This is the left half of a camera head's turning housing, outdoors, 40 a year. The datum is where the tilt and pan axes cross. The right half meets it 0.6 mm left, over a gasket, with two 4 mm dowels, 52 mm fore and aft and 100.5 mm down, and four M4 screws that come from the right: two 51.4 mm fore and aft and 53.2 mm up, two 72.6 mm fore and aft and 66 mm down.

A spindle flange bears 105 mm below, with a 30 mm pilot and three M5 screws on a 46 mm circle, at 0 and ±55 degrees from left. The tilt shaft's 25 × 37 × 7 bearing starts 59 mm left, its 25 × 40 × 7 seal 69.5 mm. A 60 mm flange turns from 78 mm, a pod from 83. A 5 mm stop pin, 42 mm out, reaches in to 77.5 mm and swings 95 degrees either way from forward. The worm cradle seats 51 mm left on two M5 screws, 47 mm forward, 14 down and 8 up. Its motor reaches 53 mm forward, 45 left and 61 down. Someone may lean on it with 200 N.

A hollow, curved half with inside bosses is slow to mill from solid, and 40 a year don't justify a steel die. I sand cast it in A356, with 5 mm walls.

The pattern draws away from the joint face, so everything tapers from there. The barrel round the tilt axis shrinks from 160 mm to 132 mm, and the bosses have draft. The trunk below is 155 mm across, which leaves about 4.5 mm beside the motor's bevelled corner.

The floor is 9 mm thick, because 200 N at the tilt axis bends the spindle joint with 21 N·m. A screw there sees about 600 N at most.

Bearing seat, seal bore and a shallow 64 mm recess are machined on one axis. The recess surrounds the turning flange and shields the seal. A 6 mm wide groove, 2.5 mm deep, gives the pin its two stops. The joint face, underside and threads are machined too, and masked when the shell is powder coated.

The model, in CadQuery:

```python
"""Left shell."""

import math
import cadquery as cq

HEAD_BEARING = (25, 37, 7)
TILT_SEAL = (25, 40, 7)
SPINDLE_PILOT = 30
SPINDLE_PCD = 46
SPINDLE_SCREW_STEP = 55
SEAM = 1.2
TRUNK_D, TRUNK_H, BARREL_D, BARREL_END_D, BARREL_L, SHELL, SHELL_FLOOR = 155, 105, 160, 132, 79.5, 5, 9
SHELL_TOP_SCREW = (74, 44)  # radius, degrees from upright
SHELL_LOW_SCREW = (72.6, -66)
SHELL_LAND, SHELL_DOWEL_Y = 10, 52
TILT_WHEEL_X = 24
TILT_SEAT = 59
TILT_SEAL_X = 69.5
TILT_RECESS = (64, 2.5)
CRADLE_Z = (-21, 27)
CRADLE_PIVOT = (47, 14)
CRADLE_SET = (47, -8)
CRADLE_SCREWS = [CRADLE_PIVOT, CRADLE_SET]
STOP_R = 42
STOP_ANGLE = 95
STOP_GROOVE = (6, 2.5)
PRESS = 0.02
HEAD_SEAT = HEAD_BEARING[1] - PRESS
COARSE = {2.5: 0.45, 3: 0.5, 4: 0.7, 5: 0.8, 6: 1, 8: 1.25, 10: 1.5, 12: 1.75}


def polar(r, degrees, about=(0, 0)):
    return about[0] + r * math.cos(math.radians(degrees)), about[1] + r * math.sin(math.radians(degrees))


def stepped(start, *rows, edge=0.5, inside=False):
    """(radius, z) along a turned face; a row is (diameter, z where it ends). Every exposed corner has its lead-in, but for holes of 10 and less."""
    points, way = [], -1 if inside else 1
    for k, (d, end) in enumerate(rows):
        r = d / 2
        for z, other, along in ((start, k - 1, 1), (end, k + 1, -1)):
            exposed = r > 5 * inside and (not 0 <= other < len(rows) or (rows[other][0] > 0 and way * (r - rows[other][0] / 2) > 2 * edge))
            points += [(r - way * edge, z), (r, z + along * edge)][::along] if exposed and edge else [(r, z)]
        start = end
    return points


def across_seam(x, spots):
    return cq.Workplane("YZ", origin=(x, 0, 0)).pushPoints(spots)


def hole(x, spots, d, depth):
    return across_seam(x, spots).circle(d / 2).extrude(depth)


def tapped(x, spots, size, depth):
    """A blind thread, drilled three pitches deeper."""
    return hole(x, spots, size, depth).union(hole(x, spots, size - COARSE[size], depth + 3 * COARSE[size]))


def drafted(x, spots, d, slope=0.04):
    """A cast boss that stands on its root and is d across at its tip."""
    height = BARREL_L - 2 - x
    boss = cq.Solid.makeCone(d / 2, d / 2 + slope * height, height)
    return across_seam(x, spots).eachpoint(lambda loc: boss.moved(loc), True)


CRADLE_TAP = 9
SEAT_LAND = 34
SPINDLE_SCREWS = [polar(SPINDLE_PCD / 2, k * SPINDLE_SCREW_STEP) for k in (-1, 0, 1)]  # all in the left shell, so that the right one comes off in place
SEAM_X = SEAM / 2
SHELL_SCREWS = [*(polar(SHELL_TOP_SCREW[0], 90 + s * SHELL_TOP_SCREW[1]) for s in (-1, 1)), *((s * SHELL_LOW_SCREW[0], SHELL_LOW_SCREW[1]) for s in (-1, 1))]
SHELL_DOWELS = [(s * SHELL_DOWEL_Y, SHELL_FLOOR / 2 - TRUNK_H) for s in (-1, 1)]
TILT_CRADLE_X = TILT_WHEEL_X + CRADLE_Z[1]
TILT_CRADLE_SCREWS = [(-x, -y) for x, y in CRADLE_SCREWS]
SHELL_RIB_D, SCALLOP_D, DOWEL_DEEP, SHELL_TAP = 16, 11, 8, 11


def barrel_r(x):
    return (BARREL_D + (BARREL_END_D - BARREL_D) * x / BARREL_L) / 2


def shell_body(wall=0):
    """Trunk and barrel as one body, or the room inside them."""
    start, end = SEAM_X - bool(wall), BARREL_L - wall
    barrel = cq.Solid.makeCone(barrel_r(-12) - wall, barrel_r(110) - wall, 122, cq.Vector(-12, 0, 0), cq.Vector(1, 0, 0))
    trunk = cq.Workplane("XY").circle(TRUNK_D / 2 - wall).extrude(-(TRUNK_H + 10)).rotate((0, 0, 0), (0, 0, 1), 180)
    half = cq.Workplane("XY").box(200, 400, 400, centered=(False, True, True)).translate((-11, 0, 0))
    body = cq.Workplane(obj=barrel).union(trunk).intersect(half)
    if not wall:
        body = body.edges("%BSPLINE").fillet(8)

    def low(x):
        return SHELL_FLOOR + 0.025 * x if wall else 0

    limits = (
        cq.Workplane("XZ")
        .polyline([(start, low(start) - TRUNK_H), (end, low(end) - TRUNK_H), (end, 100), (start, 100)])
        .close()
        .extrude(100, both=True)
    )
    return body.intersect(limits)


def shell_casting(bosses, boss_d, boss_x):  # inside corners that the pattern maker fillets are drawn sharp
    room = (
        shell_body(SHELL)
        .cut(drafted(SEAM_X, SHELL_SCREWS, SHELL_RIB_D, 0.02))
        .cut(drafted(boss_x, bosses, boss_d))
        .cut(drafted(TILT_SEAT, [(0, 0)], 48, 0.15))
    )
    return shell_body().cut(room)


LEFT_BOSSES = (TILT_CRADLE_SCREWS, 11, TILT_CRADLE_X)
SHELL_BORE = stepped(TILT_SEAT, (HEAD_SEAT, TILT_SEAT + HEAD_BEARING[2]), (SEAT_LAND, TILT_SEAL_X), (TILT_SEAL[1], BARREL_L - TILT_RECESS[1]), (TILT_RECESS[0], BARREL_L), edge=0.4, inside=True)


def stop_groove():
    first, last, w = 180 - STOP_ANGLE, 180 + STOP_ANGLE, STOP_GROOVE[0] / 2
    return (
        cq.Workplane("YZ", origin=(BARREL_L, 0, 0))
        .moveTo(*polar(STOP_R + w, first))
        .threePointArc(polar(STOP_R + w, 180), polar(STOP_R + w, last))
        .threePointArc(polar(w, last + 90, polar(STOP_R, last)), polar(STOP_R - w, last))
        .threePointArc(polar(STOP_R - w, 180), polar(STOP_R - w, first))
        .threePointArc(polar(w, first - 90, polar(STOP_R, first)), polar(STOP_R + w, first))
        .close()
        .extrude(-STOP_GROOVE[1])
    )


def shell(bosses):
    """What both halves have machined."""
    bore = (
        cq.Workplane("XY")
        .polyline([(TILT_SEAT, 0), *[p[::-1] for p in SHELL_BORE], (BARREL_L, 0)])
        .close()
        .revolve(360, (0, 0, 0), (1, 0, 0))
    )
    pilot = cq.Workplane("XY", origin=(0, 0, -TRUNK_H)).circle(SPINDLE_PILOT / 2).extrude(SHELL_FLOOR + 2)
    return (
        shell_casting(*bosses)
        .cut(bore)
        .cut(stop_groove())
        .cut(hole(SHELL_LAND, SHELL_SCREWS[:2], SCALLOP_D, BARREL_L - SHELL_LAND))
        .cut(hole(SEAM_X, SHELL_DOWELS, 4, DOWEL_DEEP))
        .cut(pilot)
    )


spindle_holes = cq.Workplane("XY", origin=(0, 0, -TRUNK_H)).pushPoints(SPINDLE_SCREWS).circle(5 / 2).extrude(SHELL_FLOOR + 2)

result = (
    shell(LEFT_BOSSES)
    .cut(spindle_holes)
    .cut(hole(SEAM_X, SHELL_SCREWS[:2], 4, SHELL_LAND))
    .cut(tapped(SEAM_X, SHELL_SCREWS[2:], 4, SHELL_TAP))
    .cut(tapped(TILT_CRADLE_X, TILT_CRADLE_SCREWS, 5, CRADLE_TAP))
)
```
